A pool robot's wheel needs a fixed carrier on the hull's side wall, which is the datum here. Four 7.4 mm bosses, with pilot holes for 3.5 × 13 screws, end 9 mm out, on a 45 mm radius about the axle, at 60 and 135 degrees either way from the line to the brush shaft. That shaft, 56.25 mm from the axle, runs in an 8 × 22 × 7 bearing between 0.4 and 7.4 mm. The wheel runs on bearings of 20 × 32 × 7 from 14 mm and 17 × 30 × 7 from 29 mm, kept on by a washer and a 4.2 × 16 screw. Its rim turns round the carrier with a bore of 149.2 mm, from 3 to 11 mm out; gears follow beyond. Sand must stay out, but air must escape at the top, which lies 134 degrees from the shaft line, one way on the left wheel and the other on the right. The wheel may bear 69 N at 24 mm, and the brush shaft 68 N. Yearly need: 40,000, in pool water.

One moulding carries the wheel, the brush shaft's bearing and the sand guard, so their centres come from one tool. Glass-filled PP is stiff and hardly takes up water.

The disc's hard edge is 146.4 mm across, and a soft lip bridges the rest of the way to the turning rim. A plain disc of 148 mm would leave 0.6 mm, which filter sand of about 0.5 mm passes. The lip is TPE, which bonds to PP, and is moulded on as a second shot. It points toward the hull, so that water from outside presses it shut and the rim slides on over it. The bore bends it by 0.4 mm. At a stiffness of 3 N/mm² it then presses with about 1.4 N in all, which brakes the wheel by 0.1 N m at most. The disc's web is 2.6 mm thick, with five ribs behind. In the middle a hollow stub steps from 20 to 17 mm, so each bearing slides on to its own shoulder. At the first shoulder, 69 N on a 10 mm lever gives under 2 MPa, which leaves plenty for hard knocks. The stub's end has a pilot hole for the screw.

The shaft's bearing presses into a pocket that is 0.045 mm tight a side. The four screw seats nest over the hull's bosses and locate the plate.

An 8 mm vent and a notch in the rim are moulded at both possible tops, so the same plate fits left and right. The same lie opposite, at both possible bottoms, because the lip leaves no gap for water to come in and drain. Open vents would pass even coarse sand, so a disc of woven PP mesh with 0.25 mm openings is welded into a seat behind each. Grains that still pass are no larger than the gears' play.

A wet mesh can hold air back, here up to 4 × 0.072 N/m / 0.25 mm = 1.15 kPa, or nearly 120 mm of water. So each notch lies 25 degrees to one side of its vent, which puts its upper end 2 mm below the top of the vent. A little air then stays behind the plate and keeps the top of the mesh open. It costs some 10 ml of air left in the wheel, or 0.1 N of lift. The ribs end short of the rim to let air rise past them.

The part in CadQuery (millimetres):

```python
"""Gear plate. It closes the wheel's inner side and carries its stub axle and the pinion's bearing, which lies on +X.
Z runs outward along the axle from the robot's middle, so the hull's side wall lies at z = 150."""

import math
import cadquery as cq

AXLE_Z = 82
BRUSH_Z = 43
MODULE, PINION_TEETH, RING_TEETH = 1.5, 21, 96
GEAR_CENTRES = MODULE * (RING_TEETH - PINION_TEETH) / 2
BRUSH_Y = -math.sqrt(GEAR_CENTRES**2 - (AXLE_Z - BRUSH_Z) ** 2)
WALL = 2.8
BOSS_R, CLEAR_R = 3.7, 2  # for 3.5 mm thread-forming screws
COVE, RIB_COVE = WALL / 2, WALL / 4  # radii of the inside corners between walls, and at the roots of ribs and bosses
SHUT_OFF = 4  # degrees that an edge leans where the halves of a mould shut on it
CHEEK_X = 150


def rise(height, degrees):
    return abs(height) * math.tan(math.radians(degrees))


def around(r, angles):
    return [(r * math.cos(math.radians(a)), r * math.sin(math.radians(a))) for a in angles]


def turned(*points):
    """Revolves an outline (r, z) about Z; a third number rounds that corner."""
    outline = cq.Sketch().polygon([p[:2] for p in (*points, points[0])])
    for r, z, radius in (p for p in points if len(p) > 2):
        outline = outline.reset().vertices(cq.selectors.NearestToPointSelector((r, z, 0))).fillet(radius)
    return cq.Workplane("XZ").placeSketch(outline.reset()).revolve(360, (0, 0, 0), (0, 1, 0))


def cones(places, r, z0, z1, draft=-1.0):
    """Radius r at z0; they narrow toward z1 by the draft, or widen if that is negative."""
    cone = cq.Solid.makeCone(r, r - rise(z1 - z0, draft), abs(z1 - z0), cq.Vector(0, 0, z0), cq.Vector(0, 0, z1 - z0))
    return cq.Workplane("XY").pushPoints(places).eachpoint(lambda loc: cone.moved(loc))


def bores(places, *profile):
    """Stepped holes, by the (r, z) along their wall."""
    tool = turned((0, profile[0][1]), *profile, (0, profile[-1][1])).val()
    return cq.Workplane("XY").pushPoints(places).eachpoint(lambda loc: tool.moved(loc))


def pilots(places, z0, z1, r):
    """Pilot holes for thread-forming screws, with a lead-in at z0."""
    return bores(places, (r + 0.5, z0), (r + 0.03, z0 + math.copysign(0.5, z1 - z0)), (r + 0.03 - rise(z1 - z0, 0.55), z1))


def tapered(w, d, r, z0, z1, draft=0.0, at=(0, 0)):
    """A rounded block, w by d at z0, that narrows toward z1 by the draft."""
    def rim(z, inset):
        sharp = cq.Sketch().rect(w - 2 * inset, d - 2 * inset)
        return sharp.vertices().fillet(max(r - inset, 0.2)).moved(cq.Location(cq.Vector(*at, z)))
    return cq.Workplane("XY").placeSketch(rim(z0, 0), rim(z1, rise(z1 - z0, draft))).loft(ruled=True)


PLATE_SCREW_R, PLATE_SCREW_ANGLES, PLATE_BOSS_X = 45, (60, 135, -135, -60), 159
MESH_ANGLE = math.degrees(math.atan2(BRUSH_Z - AXLE_Z, BRUSH_Y))  # from the axle to the brush, seen from the left

PLATE_R, PLATE_WEB_Z = 74, 156.4  # the rim's bore lies 0.6 outside this radius
LIP_ROOM, LIP_REACH = 0.8, 1.1  # the plate's hard edge lies this far inside that radius, and its soft lip reaches this far past it, to keep out sand
WHEEL_BEARING, HUB_BEARING, WHEEL_BEARING_Z = (20, 23.8, 32, 7), (17, 21.2, 30, 7), (164, 179)  # 6804 and 6903: bore, inner ring, outside, width
SPINDLE_BEARING, SPINDLE_BEARING_Z = (8, 12, 22, 7), CHEEK_X + 0.4  # 608
VENT_CIRCLE_R, VENT_R, VENT_NOTCH = 65.5, 4, (12, 2.8)  # the notch's width and depth
VENT_ANGLES = (90 - MESH_ANGLE, MESH_ANGLE - 90, -90 - MESH_ANGLE, MESH_ANGLE + 90)  # on the gear plate: its top on the left side, and on the right, then its bottom on each
NOTCH_TURN = 25  # from vent to notch, so that some air stays behind the plate and keeps the top of the wet mesh open
SCREEN_SEAT = (5.3, 0.4)  # radius and depth of the seat for each vent's mesh, which is welded in and not drawn
PLATE_RIB_R = (10.5, 67.5)  # the ribs end short of the plate's rim, so that air rises past them
STUB_END = WHEEL_BEARING_Z[1] + HUB_BEARING[3]
PRESS = 0.045  # a bearing seat is this much tight a side; the rings lie between shoulders, so a slack moulding does no harm
SEAT_LEAD, STUB_LEAD, STUB_SHOULDER = 0.4, 0.3, 1.6


def fillet_roots(body, r, z):
    """Rounds the roots, at height z, of bosses whose tips have radius r."""
    roots = body.edges("%CIRCLE").filter(lambda e: abs(e.Center().z - z) < 0.01 and r < e.radius() < r + 0.5)
    return roots.fillet(RIB_COVE)


z0, web, floor, r = CHEEK_X, PLATE_WEB_Z, SPINDLE_BEARING_Z + SPINDLE_BEARING[3], PLATE_R
(inner, outer), stub, tip = WHEEL_BEARING_Z, WHEEL_BEARING[0] / 2, HUB_BEARING[0] / 2
spindle = [(GEAR_CENTRES, 0)]
plate_screws = around(PLATE_SCREW_R, PLATE_SCREW_ANGLES)
vents = around(VENT_CIRCLE_R, VENT_ANGLES)

plate = turned(
    (r - LIP_ROOM + 0.1, z0), (r - LIP_ROOM, web + 2.6, COVE), (stub + STUB_SHOULDER + 0.2, web + 2.6, COVE), (stub + STUB_SHOULDER, inner), (stub, inner), (stub, inner + WHEEL_BEARING[3]),
    (stub - STUB_LEAD, outer), (tip, outer), (tip, STUB_END - SEAT_LEAD), (tip - SEAT_LEAD, STUB_END),
    (0, STUB_END), (0, STUB_END - 17), (3.7, STUB_END - 17), (3.9, STUB_END - 3), (tip - 2.6, STUB_END - 3), (tip - 2.5, outer - 2),
    (stub - 2.8, outer - 3.5), (stub - 2.5, web), (r - 2.3, web, RIB_COVE), (r - 2.2, z0),
)

boss_r = SPINDLE_BEARING[2] / 2 + 2.4
plate = plate.union(cones(spindle, boss_r, z0, web + 1))
plate = fillet_roots(plate, boss_r, web)
plate = plate.union(cones(plate_screws, BOSS_R + 2.5, PLATE_BOSS_X + 3, web + 1))
plate = fillet_roots(plate, BOSS_R + 2.5, web + 2.6)

rib = tapered(PLATE_RIB_R[1] - PLATE_RIB_R[0], 1.8, 0.5, z0, web + 1, -1, (sum(PLATE_RIB_R) / 2, 0))
for a in (25, 97, 180, -97, -25):
    plate = plate.union(rib.rotate((0, 0, 0), (0, 0, 1), a))

plate = plate.cut(cones(vents, VENT_R, web - 1, web + 3, 1))
plate = plate.cut(cq.Workplane("XY", origin=(0, 0, web - 1)).pushPoints(vents).circle(SCREEN_SEAT[0]).extrude(1 + SCREEN_SEAT[1]))
notch = tapered(6, VENT_NOTCH[0], 0.5, CHEEK_X, CHEEK_X + VENT_NOTCH[1], SHUT_OFF, (PLATE_R - 1, 0))
for a in VENT_ANGLES:
    plate = plate.cut(notch.rotate((0, 0, 0), (0, 0, 1), a + NOTCH_TURN))

# The soft lip, a second shot in TPE, drawn as it is before the rim bends it
plate = plate.union(turned(
    (r - LIP_ROOM - 0.3, web - 0.5), (r, web - 0.5), (r + LIP_REACH - 0.35, web - 2.4), (r + LIP_REACH, web - 2.3), (r - 0.1, web + 1), (r - LIP_ROOM - 0.3, web + 1),
))

seat = SPINDLE_BEARING[2] / 2 - PRESS
plate = plate.cut(bores(spindle, (seat + SEAT_LEAD, z0), (seat, z0 + SEAT_LEAD), (seat, floor), (seat - 1.6, floor), (seat - 1.6, web + 3)))
plate = plate.cut(bores(plate_screws, (BOSS_R + 0.5, web - 1), (BOSS_R + 0.15, PLATE_BOSS_X), (CLEAR_R, PLATE_BOSS_X), (CLEAR_R, PLATE_BOSS_X + 3)))
plate = plate.cut(pilots([(0, 0)], STUB_END, STUB_END - 15.4, 1.65))

result = plate
```
